Cooling water reaches a plasma source through a steel riser that ends just above its flange. Design the line from there to the hose elbow. With the origin on the riser's axis at its upper rim, z up: the riser has a socket 6.1 mm in diameter and 8 mm deep. The elbow is a compression fitting for 6 mm tube; the tube enters it horizontally along +y at z = 163.3, and bottoms at y = 92 after 11 mm in the fitting. It carries 2 l/min at 15 °C and up to 3 bar, plus the weight of the elbow and a light hose. No seals are fitted yet when the line is joined to the riser. Ten are made each year.

I use copper tube, 6 × 0.8 mm: it bends cold, takes a compression ferrule, and silver-brazes into the steel socket with a torch. The 8 mm socket gives the braze its length.

The 4.4 mm bore passes 2 l/min at 33,300 / 15.2 = 2.2 m/s. Pressure is no issue: 0.3 × 6 / 1.6 = 1.1 MPa in the wall.

The tube rises 171.3 mm from the socket's floor to the elbow's height, then turns once and runs 92 mm to the elbow's stop. One bend of 13 mm radius makes the corner, with no joint between braze and fitting. It leaves 79 mm of straight tube before the end, far more than the 11 mm that the fitting grips. Bending from stock tube needs no tool of its own.

The part in FreeCAD (millimetres):

```python
"""Water inlet tube. z = 0 is 145.7 mm below the riser's upper rim, on the riser's axis."""

import FreeCAD as App
import Part
from FreeCAD import Vector

DECK_Z = 336
CHAMBER_H = 380
ISO_T = 12
WEB = 3.9
CHAMBER_Z = DECK_Z + WEB
LID_Z = CHAMBER_Z + CHAMBER_H + WEB
SOURCE_Z = LID_Z + ISO_T + WEB
PLATEN_Z = 510
GAP = 51
SHOWER_T = 3
ELECTRODE_T = 20
INSULATOR_T = 10
SOURCE_FLOOR_T = 14
FOIL_T = 0.5
SHOWER_Z = PLATEN_Z + GAP
INSULATOR_Z = SHOWER_Z + SHOWER_T + ELECTRODE_T
SOURCE_FLOOR_Z = INSULATOR_Z + INSULATOR_T + 2 * FOIL_T
WATER_TOP = 921
LINE_D = 6
LINE_WALL = 0.8
LINE_BEND = 13
SOURCE_TOP, SOURCE_FLOOR_TOP = SOURCE_Z + ISO_T, SOURCE_FLOOR_Z + SOURCE_FLOOR_T
RISER_SOCKET = 8
RISER_L = SOURCE_TOP + 3 - SOURCE_FLOOR_TOP
WATER_RISE, WATER_FOOT = WATER_TOP - SOURCE_FLOOR_TOP, Vector(0, 0, RISER_L - RISER_SOCKET)
WATER_INLET_WAY = [WATER_FOOT, Vector(0, 0, WATER_RISE - 3), Vector(0, 92, WATER_RISE - 3)]
corners = WATER_INLET_WAY
d = LINE_D
wall = LINE_WALL
radius = LINE_BEND


def rod(r):
    """Solid round bar of radius r along the water inlet way."""
    foot, corner, end = corners
    bend_start = corner - Vector(0, 0, radius)
    bend_end = corner + Vector(0, radius, 0)
    riser = Part.makeCylinder(r, bend_start.z - foot.z, foot)
    disc = Part.Face(Part.Wire(Part.makeCircle(r, bend_start)))
    bend = disc.revolve(bend_start + Vector(0, radius, 0), Vector(-1, 0, 0), 90)
    run = Part.makeCylinder(r, end.y - bend_end.y, bend_end, Vector(0, 1, 0))
    return riser.multiFuse([bend, run]).removeSplitter()


piece = rod(d / 2).cut(rod(d / 2 - wall))

result = piece
Part.show(result)
```
